Front half of a drone's tilting camera housing; 100,000 a year. Datum: the tilt axis is x, the line of sight z, y is up.

- The rear half meets it at z = 0, with 1.4 mm screws at (5.4, 6) and (−5.4, −6) that reach z 5, and pegs 1.4 × 1.5 mm at (5.4, −6) and (−5.4, 6).
- Trunnions on the axis: 5.8 mm at +x, 7 mm at −x. Thrust collars at x ±9.75.
- Camera: 8 × 8 × 3 mm, with a lens 5.6 mm across and 1.6 mm high that ends at z 10.
- A window's 5.6 mm flange lies between lens and z 11.2, where a 15.2 mm plate is bonded on.
- A servo fills x −5.8 to 5.2, y ±3.1, up to z 3.1.
- The rear half's underside has a notch, 6.6 mm wide, y −9.2 to −7.1, back to z −5; it widens toward the joint, to 7.2 mm and y −6.8 at z 0. Close it, but leave 1 mm for a flat lead.
- It tilts 90° under a ceiling at y 15.8.

The housing carries little more than the servo's small torque, so I mould a thin ABS shell with 1.1 mm walls, parted at the tilt axis. Each trunnion then lies in two half bores, 0.2 mm larger than itself, and the camera can be built in from behind.

Outside it is an octagon, 19.2 mm wide and 18.4 mm high, which leaves 0.15 mm of end play at each collar. A short bevel brings it in to a 15.8 mm round face for the plate.

Inside, a ring at z 8.4 stops the camera's housing, which puts the lens at z 10. The 5.8 mm bore through it also centres the window's flange. Two ribs guide the camera's sides and end at z 3.2, just before the servo, so that they hold it in its pocket.

Corner bosses take the screws and pegs. A tongue, 6.4 mm wide and 1.1 mm thick, runs back into the notch and leaves the lead its 1 mm. At each side it stands clear of the notch by 0.4 mm at the joint and 0.2 mm at its end.

The part in build123d (millimetres):

```python
"""Barrel front."""

import math
from typing import NamedTuple
from build123d import *

WALL = 1.1
RIB = 1.2
DRAFT = 1
PLAY = 0.2  # between pieces that move on each other
ON_BASE = (Align.CENTER, Align.CENTER, Align.MIN)
LEFT, RIGHT = 1, -1
SIDES = (LEFT, RIGHT)


class Screw(NamedTuple):
    d: float
    head_d: float
    head_h: float
    pilot: float
    clear: float
    boss: float


SMALL_SCREW = Screw(1.4, 2.7, 1.15, 1.1, 1.6, 3.2)
BARREL_W, BARREL_H, BARREL_CHAMFER, BARREL_NECK, BARREL_FACE, SNOUT_D = 19.2, 18.4, 3.9, 9.6, 11.2, 15.8
BARREL_BACK = 5
BARREL_SCREWS, BARREL_PEGS = ([(s * 5.4, s * t * 6) for s in SIDES] for t in SIDES)
PEG_D = 1.4
FLEX_W = 6
CAMERA_SET_BACK = 2.8
TRUNNION_D = {LEFT: 5.8, RIGHT: 7}
SERVO_T = 6.2
SENSOR_W = 8
LENS_D = 5.6


def tan(angle):
    return math.tan(math.radians(angle))


def both_sides(half):
    """A whole outline from its left half."""
    return [*half, *[(-x, y, r) for x, y, r in reversed(half) if x]]


def outline(corners, plane, inset=0.0):
    """A closed wire through anticlockwise corners (x, y, radius), moved in by inset."""
    spots, turns = [Vector(c[0], c[1]) for c in corners], []
    for k, spot in enumerate(spots):
        come, go = (spot - spots[k - 1]).normalized(), (spots[(k + 1) % len(spots)] - spot).normalized()
        bend = math.atan2(come.cross(go).Z, come.dot(go))
        inward = Vector(0, 0, 1).cross(come + go).normalized()
        spot, sense = spot + inward * (inset / math.cos(bend / 2)), math.copysign(1, bend)
        radius = corners[k][2] and max(corners[k][2] - sense * inset, 0.2)
        run = radius * math.tan(abs(bend) / 2)
        turns.append((spot - come * run, spot + inward * (sense * radius * (1 / math.cos(bend / 2) - 1)), spot + go * run))
    edges = []
    for k, (start, middle, end) in enumerate(turns):
        edges += [Edge.make_three_point_arc(start, middle, end)] if corners[k][2] else []
        edges.append(Edge.make_line(end, turns[(k + 1) % len(turns)][0]))
    return plane * Wire(edges)


def level(z):
    return Plane.XY.offset(z)


def tapered(corners, z0, z1, inset0=0.0, inset1=0.0):
    """A solid from one outline at two heights."""
    return Solid.make_loft([outline(corners, level(z0), inset0), outline(corners, level(z1), inset1)], ruled=True)


def rectangle(x0, x1, y0, y1, radius=0):
    (x0, x1), (y0, y1) = sorted((x0, x1)), sorted((y0, y1))
    return [(x0, y0, radius), (x1, y0, radius), (x1, y1, radius), (x0, y1, radius)]


def rib(x0, x1, y0, y1, root, tip, mode=Mode.ADD, radius=0):
    """A drafted rib or pocket, with these sizes at its tip."""
    add(tapered(rectangle(x0, x1, y0, y1, radius), root, tip, -abs(tip - root) * tan(DRAFT)), mode=mode)


def post(at, root, tip, d, mode=Mode.ADD):
    """A drafted boss or cored hole, d across at its tip."""
    with Locations(Plane((*at, root), z_dir=(0, 0, tip - root))):
        Cone(d / 2 + abs(tip - root) * tan(DRAFT), d / 2, abs(tip - root), align=ON_BASE, mode=mode)


def pin(at, z0, z1, d, mode=Mode.ADD):
    """A plain cylinder or hole."""
    with Locations((*at, min(z0, z1))):
        Cylinder(d / 2, abs(z1 - z0), align=ON_BASE, mode=mode)


BARREL_OUTLINE = both_sides([(BARREL_W / 2 - BARREL_CHAMFER, -BARREL_H / 2, 0), (BARREL_W / 2, BARREL_CHAMFER - BARREL_H / 2, 0),
                             (BARREL_W / 2, BARREL_H / 2 - BARREL_CHAMFER, 0), (BARREL_W / 2 - BARREL_CHAMFER, BARREL_H / 2, 0)])


def barrel_section(z, inset):
    return outline(BARREL_OUTLINE, level(z), inset)


def barrel_front_form(inset):
    """Eight flat sides, and a short bevel that ends round under the plate."""
    angles = [math.degrees(math.atan2(y, x)) for x, y, _ in BARREL_OUTLINE]
    snout = Wire([Edge.make_circle(SNOUT_D / 2 - inset / 2, level(BARREL_FACE - inset), start, end) for start, end in zip(angles, angles[1:] + angles[:1])])
    return Solid.make_loft([barrel_section(-inset, inset), barrel_section(BARREL_NECK - inset / 2, inset + 0.14), snout], ruled=True)


def trunnion_bores():
    return [Solid.make_cylinder((d + PLAY) / 2, BARREL_W, Plane((side * (BARREL_W / 2 - 2), 0, 0), z_dir=(side, 0, 0))) for side, d in TRUNNION_D.items()]


half, seat = SENSOR_W / 2 + 0.1, BARREL_FACE - WALL
with BuildPart() as bosses:
    for at in BARREL_SCREWS + BARREL_PEGS:
        post(at, BARREL_FACE, 0, SMALL_SCREW.boss + 0.4)
        pin(at, 0, 6.2, SMALL_SCREW.pilot if at in BARREL_SCREWS else PEG_D + 0.1, Mode.SUBTRACT)
    add(barrel_front_form(WALL / 2), mode=Mode.INTERSECT)
with BuildPart() as front:
    add(barrel_front_form(0))
    add(barrel_front_form(WALL), mode=Mode.SUBTRACT)
    add(bosses.part)
    for side in SIDES:
        # Ribs guide the camera and hold the servo in its pocket
        rib(side * half, side * (half + RIB), -2.5, 2.5, seat + 0.1, SERVO_T / 2 + 0.1)
    post((0, 0), seat + 0.1, BARREL_FACE - CAMERA_SET_BACK, LENS_D + 2.4)
    pin((0, 0), 0, BARREL_FACE, LENS_D + 0.2, Mode.SUBTRACT)
    # A tongue closes the rear half's notch under the flat lead
    add(tapered(rectangle(-FLEX_W / 2 - 0.2, FLEX_W / 2 + 0.2, -BARREL_H / 2, WALL - BARREL_H / 2), 0, -BARREL_BACK, 0, 0.08))
    add(trunnion_bores(), mode=Mode.SUBTRACT)

result = front.part
```
